A two-wheeled rover needs something to lean on behind its axle, or the motors would spin its body. It must fold up for packing and in a hard landing. Datum: the hinge pin's axis. Two a year.

- Pin: 5 mm, with clips at ±27.2.
- Bracket on the pin: fills ±22.4. Its flat upright face, 5.1 ahead, is the open stop.
- Ground: 33 below the pin, with the body 6° nose up. It should touch at least 48 behind the pin.
- Spring round the pin: 5.05 mm outside radius. Its 10 mm leg presses on this part from above, 18 off centre, with 29 N open and 51 N folded.
- Above 5.4 N from the ground it gives way and folds, by 105°.
- Folded, it stays within 70 mm of the axle, which lies 43 ahead of the pin and 32 above it.
- Desert dust, stones, small ledges.

A straight blade at 40° would meet the ground only about 21 mm behind the pin. So this one drops at 40° for 26 mm, then trails on as a toe at only 6°, and touches 54 mm behind the pin. The tip turns up, so a 10 mm bend rests on the ground and not an edge.

The root is 54 mm wide, with a 4.2 mm knuckle on each side of the bracket and 5.3 mm holes for the pin. Its front edge is cut upright, to lie flat on the stop. From there the plan narrows to 28 mm at the knee and about 18 at the tip, which saves mass where the bending is small.

The blade is 3 mm thick. At the knee, 5.4 N × 41 mm on 28 × 3 mm gives about 5 MPa. Under the spring's leg the root is 4.4 mm thick.

PA12 is tough enough for stones, and printing it from powder gives the bent shape without a mould.

The model, in CadQuery:

```python
"""Tail."""

import math
import cadquery as cq

WHEEL_D = 140
PITCH = 6  # nose up, resting on the tail
BOTTOM_DEPTH = 70
TAIL_ROOT_W, KNEE_W, TAIL_T, TAIL_ANGLE, KNEE_L = 54, 28, 3, 40, 26
ROOT_T, TOE_W, TOE_ANGLE, TOE_R, TIP_L, TIP_RISE = 4.4, 18, 6, 10, 6, 34
KNUCKLE_R = 5
KNUCKLE_X = 22.8
PIN_D = 5
PIN_PLAY = 0.3
BRACKET_T = 3.2
HINGE_OUT = 5.1
SPRING_WIRE = 1.6
SPRING_R = 4.25
SPRING_LEG = 10
HINGE_Y, HINGE_Z = BOTTOM_DEPTH / 2 + BRACKET_T + HINGE_OUT, -32.5
TAIL_OFFSET = SPRING_R + SPRING_WIRE / 2  # the blade's upper face, from the pin's axis
BODY = cq.Location((0, 0, WHEEL_D / 2), (-PITCH, 0, 0))


def world(*point):
    return (BODY * cq.Location(point)).toTuple()[0]


def sloping(length, angle):
    """A step (y, z) rearward, so many degrees down."""
    a = math.radians(angle)
    return cq.Vector(length * math.cos(a), -length * math.sin(a))


def along_blade(down, below):
    """A point (y, z) beside the pin: so far down the blade, and so far under the pin's axis."""
    return sloping(down, TAIL_ANGLE) + sloping(below, TAIL_ANGLE + 90)


KNEE = along_blade(KNEE_L, TAIL_OFFSET + TAIL_T / 2)
TOE_SLOPE, TIP_BEND = math.radians(TOE_ANGLE + PITCH), math.radians(TOE_ANGLE + TIP_RISE)
TOE_L = (world(0, HINGE_Y + KNEE.x, HINGE_Z + KNEE.y)[2] - TAIL_T / 2 - TOE_R * (1 - math.cos(TOE_SLOPE))) / math.sin(TOE_SLOPE) + TOE_R * math.tan(TIP_BEND / 2)
TOE = KNEE + sloping(TOE_L, TOE_ANGLE)
TIP = TOE + sloping(TIP_L, -TIP_RISE)

half_plan = [(TAIL_ROOT_W / 2, -HINGE_OUT), (TAIL_ROOT_W / 2, KNUCKLE_R), (KNEE_W / 2, KNEE.x), (TOE_W / 2, TIP.x + TAIL_T)]

knuckles = (
    cq.Workplane("YZ")
    .polyline([along_blade(-KNUCKLE_R, 0), along_blade(-KNUCKLE_R, TAIL_OFFSET), along_blade(KNUCKLE_R, TAIL_OFFSET), along_blade(KNUCKLE_R, 0)])
    .threePointArc(along_blade(0, -KNUCKLE_R), along_blade(-KNUCKLE_R, 0))
    .close()
    .extrude(TAIL_ROOT_W / 2, both=True)
    .cut(cq.Workplane().box(2 * KNUCKLE_X, TAIL_ROOT_W, TAIL_ROOT_W))
)

centreline = cq.Wire.makePolygon(
    [cq.Vector(0, p.x, p.y) for p in (along_blade(-KNUCKLE_R, TAIL_OFFSET + TAIL_T / 2), KNEE, TOE, TIP)]
).fillet(TOE_R)
blade = cq.Workplane("YZ").add(centreline).toPending().offset2D(TAIL_T / 2).extrude(TAIL_ROOT_W / 2, both=True)

# The root is thicker as far as the spring's leg presses on it
root = (
    cq.Workplane("YZ")
    .polyline([along_blade(-KNUCKLE_R, TAIL_OFFSET), along_blade(-KNUCKLE_R, TAIL_OFFSET + ROOT_T), along_blade(SPRING_LEG, TAIL_OFFSET + ROOT_T),
               along_blade(KNEE_L, TAIL_OFFSET + TAIL_T / 2)])
    .close()
    .extrude(TAIL_ROOT_W / 2, both=True)
)

plan = (
    cq.Workplane()
    .polyline(half_plan + [(-x, y) for x, y in half_plan[::-1]])
    .close()
    .extrude(TAIL_ROOT_W, both=True)
)
pin_hole = cq.Workplane("YZ").circle((PIN_D + PIN_PLAY) / 2).extrude(TAIL_ROOT_W, both=True)

result = blade.union(root).union(knuckles).intersect(plan).cut(pin_hole)
```
